The cap is the output face of an outer-rotor joint motor: it passes 3 N m from the rotor's steel ring to the user's link and 280 N in any direction to a tubular shaft. Taking the output face as datum and measuring inward, the link has four M3 screws on a 25 mm circle, with a 3 mm dowel midway between two of them, the ring (58 outside, 55.6 bore) starts at 2.8 mm, 28 magnets 4.8 wide and 1.5 thick start at 5 inside it, and the front bearing's inner ring, with a 17.9 mm shoulder, starts at 6.5. The shaft has a 15.54 mm seat and a head 17.8 across and 1.2 thick that must not stand proud, while the standing coils come forward to 3.9, the stator with its 32 mm bore, which has a flat 15.5 from the axis, to 5 and its sleeve to 6.5; 1,500 are needed a year, for indoor use.

Link screws need thread depth just where the standing stator comes close. I let the centre grow into the stator's bore: a hub of 31 mm stops at 4.5, and a 30 mm nose goes on to 6.0. The M3 threads are 4.5 mm deep in holes of 5.3, which leaves 0.7 mm of metal, so no screw can break through. Further out the web is only 1.5 mm, 2.4 mm clear of the coils.

A 17.8 mm boss touches the bearing's inner ring and nothing else. The shaft presses into a 15.5 mm bore, with its head sunk 0.1 mm below the face.

The spigot is 55.66 mm, a 0.06 press in the ring. From 5 mm inward it is slotted into a comb with 4.9 mm gaps, which space the magnets and key them to the cap. It is 6061-T6, turned from bar, with comb and holes milled. The holes are finished flat with an end mill, since a common 118° drill's point, at least 0.75 mm long, would come through the nose.

CAD program (build123d, mm):

```python
"""Rotor cap."""

import math
from build123d import *

ROTOR_D = 58
CAP_L = 2.8
CAP_BEVEL_L, CAP_BEVEL_R = 0.8, 0.5
SEAM, EDGE, LEAD_IN = 0.1, 0.2, 0.3  # chamfers at seams, at free edges and at fits
POLES = 28
RING_BORE = 55.6
MAGNET_W = 4.8
MAGNET_T = 1.5
MAGNET_BORE = RING_BORE - 2 * MAGNET_T
ABUTMENT_D = 17.8  # the boss touches the bearing's inner ring only
WEB_T, HUB_D, HUB_L, NOSE_D, NOSE_L, BOSS_L = 1.5, 31, 4.5, 30, 6, 6.5  # the hub's nose reaches into the stator's bore
SPIGOT_D, SPIGOT_END = RING_BORE + 0.06, 5  # pressed into the ring
COMB_L, COMB_GAP = BOSS_L - SPIGOT_END, MAGNET_W + 0.1
OUTPUT_PCD, OUTPUT_M, OUTPUT_ANGLES = 25, 3, (0, 90, 180, 270)  # output face: 4 x M3 on PCD 25; the hollow shaft's own 12.7 bore centres the load
OUTPUT_THREAD_L, OUTPUT_DRILL_L = 4.5, 5.3  # blind, so that no screw reaches a standing part
PIN_D, PIN_ANGLE, PIN_L, PIN_DRILL_D = 3, 45, 4.5, 2.8  # H7, for the ISO 2338 dowel that clocks the load
CAP_BORE, HEAD_SEAT_D, HEAD_SEAT_L = 15.5, 18, 1.3
COARSE = {2: 0.4, 3: 0.5}  # pitch of each thread


def polar(radius, angle):
    return radius * math.cos(math.radians(angle)), radius * math.sin(math.radians(angle))


OUTPUT_HOLES = [polar(OUTPUT_PCD / 2, a) for a in OUTPUT_ANGLES]
PIN_HOLE = polar(OUTPUT_PCD / 2, PIN_ANGLE)


def half_section(*corners):
    """The sketch of a turned piece, from corners (diameter, z) or (diameter, z, chamfer)."""
    with BuildSketch(Plane.XZ) as half:
        Polygon(*[(d / 2, z) for d, z, *_ in corners], align=None)
        for d, z, *size in corners:
            if size:
                chamfer(half.vertices().sort_by_distance((d / 2, z, 0))[0], size[0])
    return half.sketch


with BuildPart() as cap:
    revolve(half_section(
        (HEAD_SEAT_D, 0, EDGE), (ROTOR_D - 2 * CAP_BEVEL_R, 0), (ROTOR_D, CAP_BEVEL_L), (ROTOR_D, CAP_L, SEAM),
        (SPIGOT_D, CAP_L), (SPIGOT_D, BOSS_L, LEAD_IN), (MAGNET_BORE, BOSS_L), (MAGNET_BORE, WEB_T),
        (HUB_D, WEB_T), (HUB_D, HUB_L), (NOSE_D, HUB_L), (NOSE_D, NOSE_L), (ABUTMENT_D, NOSE_L), (ABUTMENT_D, BOSS_L),
        (CAP_BORE, BOSS_L, SEAM), (CAP_BORE, HEAD_SEAT_L, LEAD_IN), (HEAD_SEAT_D, HEAD_SEAT_L)), Axis.Z)
    with BuildSketch(Plane.XY.offset(SPIGOT_END)):  # comb that spaces and keys the magnets
        with PolarLocations((MAGNET_BORE + MAGNET_T) / 2, POLES):
            Rectangle(2 * MAGNET_T, COMB_GAP)
    extrude(amount=COMB_L, mode=Mode.SUBTRACT)
    for places, size, depth, drill_d in ((OUTPUT_HOLES, OUTPUT_M, OUTPUT_THREAD_L, OUTPUT_M - COARSE[OUTPUT_M]),
                                         ([PIN_HOLE], PIN_D, PIN_L, PIN_DRILL_D)):
        with Locations(*[Pos(x, y) * Rot(180, 0, 0) for x, y in places]):
            CounterSinkHole(size / 2, size / 2 + EDGE, depth, counter_sink_angle=90)
            Hole(drill_d / 2, OUTPUT_DRILL_L)

result = cap.part
```
